- Part of a micro servo's gear train: it carries one wheel, drives another and turns loose on the angle sensor's shaft.
- All heights in mm from the pinion's lower end.
- Shaft: hardened, 1.35 across.
- Carried wheel: z 1.3 to 2.3, pushed on from below; bore 2.1 with eight keyways, 0.55 wide, out to 2.5 across.
- Driven wheel: 30 teeth, module 0.3, 20°, shift -0.55, axis 5.7 away, z 2.7 to 4.0.
- A third wheel on that axis, 8.67 across its tips, turns at z 0.15 to 0.95 and must pass freely.
- Ends: a plastic boss with a 1.45 hole at z -0.05, an acetal face at z 4.25.
- Load: 20 mN m at stall; 50 N endwise when a horn is pressed on.
- Greased for life; 300,000 a year.

With 30 teeth opposite and 5.7 mm centres, eight teeth remain for the pinion, shifted by +0.55 to avoid undercut. They carry 20 mN m / 1.2 mm = 17 N, and each meets the wheel 3.75 times as often as a wheel tooth does. That calls for case-hardened steel.

The third wheel reaches to within 1.37 mm of this axis, while full teeth stand out to 1.62 mm and would hit it. The lowest 1.3 mm is therefore a plain hub, 1.98 mm across, with 0.37 mm of air. Its end ring spreads the 50 N over 1.4 mm² of the plastic boss, about 35 MPa.

Above the hub the teeth are turned down to 2.51 mm as a keyed seat for the carried wheel, then rise to 3.23 mm as its shoulder. The bore is reamed to 1.37 mm before hardening and leaves 0.3 mm under the roots. The pinion is 4.2 mm long, 0.05 mm short of the acetal face.

The model, in CadQuery:

```python
"""Pinion 2."""

from math import acos, asin, cos, degrees, pi, radians, sin, tan
import cadquery as cq

MODULE, PRESSURE_ANGLE = 0.3, 20
SHIFT, TIP_CUT = 0.55, 0.1  # pinions shifted out and topped
BACKLASH = 0.02  # off each gear's teeth, so that they run free on moulded centres
PINION_ROOT_R = 0.1  # fillets at the teeth's roots
SLOW_PINION = 8
UPPER_SEAM = 16.4
PLAY = 0.1
RUNNING_PLAY = 0.02
THRUST_H = 0.2
END_PLAY, FILM = 0.25, 0.05  # each stack's float between deck and cover, and the share of it under each gear
GEAR_GAP = END_PLAY + PLAY  # air between wheels: they stay apart when one stack floats up and the other down
STACK_Z = UPPER_SEAM + THRUST_H + FILM
FACE_1 = 0.8
FACE_2 = 1
FACE_3 = 1.3
STUB = 0.15  # pinions 1 and 3 stand out under their wheels as thrust faces
WHEEL_1_Z = STACK_Z + STUB
WHEEL_2_Z = WHEEL_1_Z + FACE_1 + GEAR_GAP
WHEEL_3_Z = WHEEL_2_Z + FACE_2 + GEAR_GAP + FILM
OUTPUT_Z = WHEEL_3_Z + FACE_3 + GEAR_GAP + FILM
COUPLING_PROUD = 0.15  # the sensor coupling stands out under the output gear as its thrust face
COUPLING_Z = OUTPUT_Z - COUPLING_PROUD
PINION_2_L = COUPLING_Z - FILM - STACK_Z
PINION_2_HUB = 1.98
SLOW_SEAT = 2.5
SEAT_PRESS = 0.01
EDGE_BREAK = 0.1
SENSOR_D = 1.35  # the potentiometer's own shaft is the axle of gear 2 and the output's lower journal
SENSOR_BORE = SENSOR_D + RUNNING_PLAY


def polar(radius, angle):
    return radius * cos(radians(angle)), radius * sin(radians(angle))


def tip_d(teeth):
    return MODULE * (teeth + 2 + 2 * SHIFT) - TIP_CUT


def gear_outline(teeth):
    """Involute spur gear with a tooth on +x."""
    angle = radians(PRESSURE_ANGLE)
    pitch_r = MODULE * teeth / 2
    base_r, tip_r, root_r = pitch_r * cos(angle), tip_d(teeth) / 2, pitch_r - MODULE * (1.25 - SHIFT)
    thickness = MODULE * (pi / 2 + 2 * SHIFT * tan(angle)) - BACKLASH

    def half_angle(r):
        roll = acos(min(1, base_r / r))
        return degrees(thickness / (2 * pitch_r) + tan(angle) - angle - tan(roll) + roll)

    radii = [base_r + (tip_r - base_r) * (k / 4) ** 1.5 for k in range(5)]
    pitch = 360 / teeth
    base_angle = half_angle(base_r)

    # each root fillet runs from the tooth's radial foot to the root circle
    fillet_angle = degrees(asin(PINION_ROOT_R / (root_r + PINION_ROOT_R)))
    foot_r = (root_r + PINION_ROOT_R) * cos(radians(fillet_angle))
    root_angle = base_angle + fillet_angle

    outline = cq.Workplane("XY").moveTo(*polar(base_r, -base_angle))
    for k in range(teeth):
        a = k * pitch
        outline = (
            outline
            .spline([polar(r, a - half_angle(r)) for r in radii[1:]], includeCurrent=True)
            .threePointArc(polar(tip_r, a), polar(tip_r, a + half_angle(tip_r)))
            .spline([polar(r, a + half_angle(r)) for r in radii[-2::-1]], includeCurrent=True)
            .lineTo(*polar(foot_r, a + base_angle))
            .radiusArc(polar(root_r, a + root_angle), PINION_ROOT_R)
            .threePointArc(polar(root_r, a + pitch / 2), polar(root_r, a + pitch - root_angle))
            .radiusArc(polar(foot_r, a + pitch - base_angle), PINION_ROOT_R)
            .lineTo(*polar(base_r, a + pitch - base_angle))
        )
    return outline.close()


HUB_L = WHEEL_2_Z - STACK_Z
teeth = SLOW_PINION
seat_r = (SLOW_SEAT + SEAT_PRESS) / 2
seat_end = HUB_L + FACE_2

# lead-in, the wheel's seat and the shoulder, cut from the teeth
seat_cut = (
    cq.Workplane("XZ")
    .polyline([
        (seat_r - EDGE_BREAK, HUB_L),
        (seat_r, HUB_L + EDGE_BREAK),
        (seat_r, seat_end),
        (tip_d(teeth), seat_end),
        (tip_d(teeth), HUB_L),
    ])
    .close()
    .revolve(360, (0, 0, 0), (0, 1, 0))
)

gear = gear_outline(teeth).extrude(PINION_2_L - HUB_L).translate((0, 0, HUB_L)).cut(seat_cut)
hub = cq.Workplane("XY").circle(PINION_2_HUB / 2).extrude(HUB_L)
bore = cq.Workplane("XY").circle(SENSOR_BORE / 2).extrude(PINION_2_L)

result = hub.union(gear).cut(bore)
```
